- Holds a motor shaft's rear bearing, with a brake and a circuit board behind it.
- Datum: the housing's step, z rearward; angles seen from the rear.
- Aluminium housing: seat turned to 157.5 mm, 4 mm deep; a shrunk-in stator then spreads it by an estimated 0.05 to 0.08 mm. Six M4 threads on 150 mm from 30 degrees; 3 mm dowel at 15.
- Bearing: 65 mm outside, z = -5.5 to 1.5, pressed forward by a wave spring (4 mm free, 260 N at 2.2).
- Windings end at z = -1.5, outside radius 46 mm. Inside them turns the rotor, its steel ring 68 to 78 mm across, which ends at z = -6.5.
- Brake: 60 mm bore; three M3 screws on 116 mm from 105 degrees; three 5.5 mm heads, 3 mm high, on 96 mm from 30. Torque 10 N m; 2,500 a year.
- Board posts: M3 on 136 mm at 0, 45, 90, 135, 225, 315 degrees.
- Leads: radius 60 at 190 to 200 and 255 degrees; radius 74 at 240.

The rotor's air gap depends on this part, so it must sit tight after the housing has grown. It is turned to 157.59 mm, a light press in the spread seat. Screws in the posts' M3 threads can draw it out again.

The dowel's hole is a radial slot, 3.05 mm wide and 3.6 mm long. A round 3.05 mm hole would leave the pin 0.025 mm to each side, while the spread housing carries the pin 0.025 to 0.04 mm outward: they could miss by 0.015 mm. The slot leaves the pin 0.3 mm inward and outward; the seat centres the part, and the pin only clocks it.

It is 6061, turned from a sawn disc and then milled; aluminium follows the housing's expansion.

The plate is only 5.5 mm thick. A hub 72 mm across reaches 5 mm forward, inside the windings, and gives the bearing most of its width. The seat's floor at z = 3.5 leaves 2.0 mm for the spring, which then presses with about 290 N.

A 59.8 mm boss, 1.5 mm high, centres the brake. Three 5.8 mm holes swallow its screw heads, so the brake lies flat.

Two curved windows, 12 mm wide, and a notch in the rim pass the leads. They lie clear of every screw.

The model, in build123d:

```python
"""Bearing carrier."""

from build123d import *

edge, burr = 0.5, 0.3
pitch = {3: 0.5, 4: 0.7, 5: 0.8, 6: 1}
clearance = {3: 3.4, 4: 4.5, 5: 5.5, 6: 6.6}
dowel_slip_d = 3.05
carrier_pcd = 150
carrier_screws = 6
carrier_dowel_angle = 15
carrier_slot_l = 3.6  # radial: the seat centres the carrier, and the dowel only clocks it
rear_bearing = (50, 65, 7)
carrier_t, carrier_hub_d, carrier_hub_h, carrier_floor, carrier_hole_d = 5.5, 72, 5, 3.5, 56
carrier_d = 157.5
carrier_boss_d = 60
carrier_boss_h = 1.5
carrier_clock_d = 5.8
carrier_fit = 0.09  # a light press once the stator has spread the housing; it is drawn out by the standoffs' threads
window_r, window_w, window_arc, window_angles = 60, 12, 48, [180, 270]
carrier_notch_w, carrier_notch_r = 10, 75
standoff_pcd = 136
brake_pcd = 96
brake_screws = 3
brake_clock = 30
ear_pcd = 116
ear_clock = 105
disc_play = 0.2
sensor_angle = 240


def spaced(count, first=0):
    return [first + k * 360 / count for k in range(count)]


carrier_angles = spaced(carrier_screws, 180 / carrier_screws)
standoff_angles = spaced(4, 45) + [0, 90]  # the last two back the circuit board near its sockets and its power transistors
brake_angles = spaced(brake_screws, brake_clock)
ear_angles = spaced(brake_screws, ear_clock)


def circle_of(pcd, angles, z=0, front=False):
    """Places on a bolt circle, X outward; their Z points out of the face, to the rear or to the front."""
    return [Rot(0, 0, a) * Pos(pcd / 2, 0, z) * Rot(180 * front, 0, 0) for a in angles]


def section(outside, inside):
    """Half section of a turned piece, with its chamfers and radii."""
    corners = outside + inside[::-1]
    with BuildSketch() as half:
        Polygon(*[(c[0] / 2, c[1]) for c in corners], align=None)
        for d, z, size in (c for c in corners if len(c) > 2):
            corner = half.vertices().sort_by_distance((d / 2, z, 0))[0]
            chamfer(corner, size) if size > 0 else fillet(corner, -size)
    return Plane.XZ * half.sketch


def bored(*steps):
    """The room of a hole below z = 0, from its (diameter, depth) corners."""
    with BuildPart() as room:
        revolve(section([(d, -depth) for d, depth in steps], [(0, 0), (0, -steps[-1][1])]), Axis.Z)
    return room.part


def drill_depth(size, thread):
    return thread + 2 * pitch[size]


def tapped(size, thread, through=False):
    """A countersunk thread; a blind one ends in its core hole."""
    core = size - pitch[size]
    return bored((size + 2 * burr, 0), (size, burr), (size, thread), *([] if through else [(core, thread), (core, drill_depth(size, thread))]))


def open_pocket(width, reach=12):
    """A slot with a round inner end, open toward +X."""
    with BuildSketch() as pocket:
        with Locations((reach / 2, 0)):
            SlotCenterToCenter(reach, width)
    return pocket.sketch


carrier_outside = [(carrier_hub_d, -carrier_hub_h, edge), (carrier_hub_d, 0), (carrier_d + carrier_fit, 0, edge), (carrier_d + carrier_fit, carrier_t, edge),
                   (carrier_boss_d - disc_play, carrier_t), (carrier_boss_d - disc_play, carrier_t + carrier_boss_h, edge)]
carrier_inside = [(rear_bearing[1], -carrier_hub_h, edge), (rear_bearing[1], carrier_floor), (carrier_hole_d, carrier_floor, burr), (carrier_hole_d, carrier_t + carrier_boss_h, burr)]


def carrier_openings():
    """Windows and a notch for the leads."""
    with BuildSketch() as openings:
        with Locations(circle_of(0, window_angles)):
            SlotArc(Edge.make_circle(window_r, start_angle=-window_arc / 2, end_angle=window_arc / 2), window_w)
        with Locations(circle_of(2 * carrier_notch_r, [sensor_angle])):
            add(open_pocket(carrier_notch_w))
    return openings.sketch


with BuildPart() as carrier:
    revolve(section(carrier_outside, carrier_inside), Axis.Z)
    extrude(carrier_openings(), amount=carrier_t, dir=(0, 0, 1), mode=Mode.SUBTRACT)
    with Locations(circle_of(carrier_pcd, carrier_angles)):
        Hole(clearance[4] / 2)
    with BuildSketch():
        with Locations(circle_of(carrier_pcd, [carrier_dowel_angle])):
            SlotOverall(carrier_slot_l, dowel_slip_d)
    extrude(amount=carrier_t, mode=Mode.SUBTRACT)
    with Locations(circle_of(brake_pcd, brake_angles)):  # the heads of the brake's screws stand in these, and clock it
        Hole(carrier_clock_d / 2)
    with Locations(circle_of(ear_pcd, ear_angles, carrier_t) + circle_of(standoff_pcd, standoff_angles, carrier_t)):
        add(tapped(3, carrier_t, through=True), mode=Mode.SUBTRACT)

result = carrier.part
```
